An engine house on a tunnel machine is closed at its right front by this wall. An emergency hand pump hangs on its outside, to be worked from the ground.

x counts from the machine's centreline, z from the ground.

- It closes the space between the frame's web at x 780 and the house's outer skin at x 1,360, from z 960 up. The skin is upright to z 1,770, then slopes in to x 1,220 at z 1,898, where the roof begins.
- Pump: 14 kg, two 9 mm fixing holes at x 1,170, z 1,300 and 1,600. A man pulls its lever with up to 400 N, 600 mm above the pump's middle.
- Five hoses up to 16 mm and one cable pass at x 900, z 1,450, without chafing.
- The back is out of reach once the house is closed.
- Six are needed each year.

The pull on the lever decides more than the pump's weight. 400 N acts 750 mm above the lower of two screws 300 mm apart, so the upper one is pulled with 400 × 750 / 300 = 1,000 N. Sheet of 2 mm would close the house, but would hold less than two turns of an M8 thread. At 6 mm there are nearly five, so the screws go in from outside and need no nuts on the hidden side.

The wall is cut from flat S235 plate to the outline of the house, with the slope at its upper outer corner. Its edges are welded to web, sill and roof rail, which also steadies it under the lever.

A round hole of 70 mm takes all hoses and the cable together. Its edge is plain and 6 mm thick, so a standard rubber grommet fits it.

The model, in FreeCAD:

```python
"""Pump wall."""

import FreeCAD as App
import Part
from FreeCAD import Vector

WEB_X = 750
WEB_T = 30
SKIRT_Z = 960
WALL_T = 6
SKIN = 2
HOUSE_X = 1358
EAVE_Z = 1770
SHOULDER_X = 1220
HOUSE_Z = 1898
RESCUE_AT, RESCUE_BOLTS, RESCUE_WAY_AT = (1170, 1450), ((0, -150), (0, 150)), (900, 1450)
MAINS_WAY_W = 70
Z = Vector(0, 0, 1)


def shifted(spots, at):
    return [(at[0] + x, at[1] + y) for x, y in spots]


def level(spots, z):
    return [Vector(x, y, z) for x, y in spots]


def outline(*stations):
    """A plate's outline, anticlockwise through corners (x, y)."""
    points = level(stations, 0)
    return Part.Face(Part.makePolygon(points + points[:1]))


def drill(shape, d, way, depth, *spots):
    return shape.cut([Part.makeCylinder(d / 2, depth, spot, way) for spot in spots])


def make_front_wall():
    face = outline((WEB_X + WEB_T, SKIRT_Z), (HOUSE_X + SKIN, SKIRT_Z), (HOUSE_X + SKIN, EAVE_Z), (SHOULDER_X, HOUSE_Z), (WEB_X + WEB_T, HOUSE_Z))
    return face.extrude(Z * WALL_T)


def make_pump_wall():
    """The right front wall, drawn lying flat: y is the height above the ground, and z runs inward from the outer face."""
    part = make_front_wall()
    part = drill(part, MAINS_WAY_W, Z, WALL_T, Vector(*RESCUE_WAY_AT, 0))
    part = drill(part, 8, Z, WALL_T, *level(shifted(RESCUE_BOLTS, RESCUE_AT), 0))
    return part


result = make_pump_wall()
Part.show(result)
```
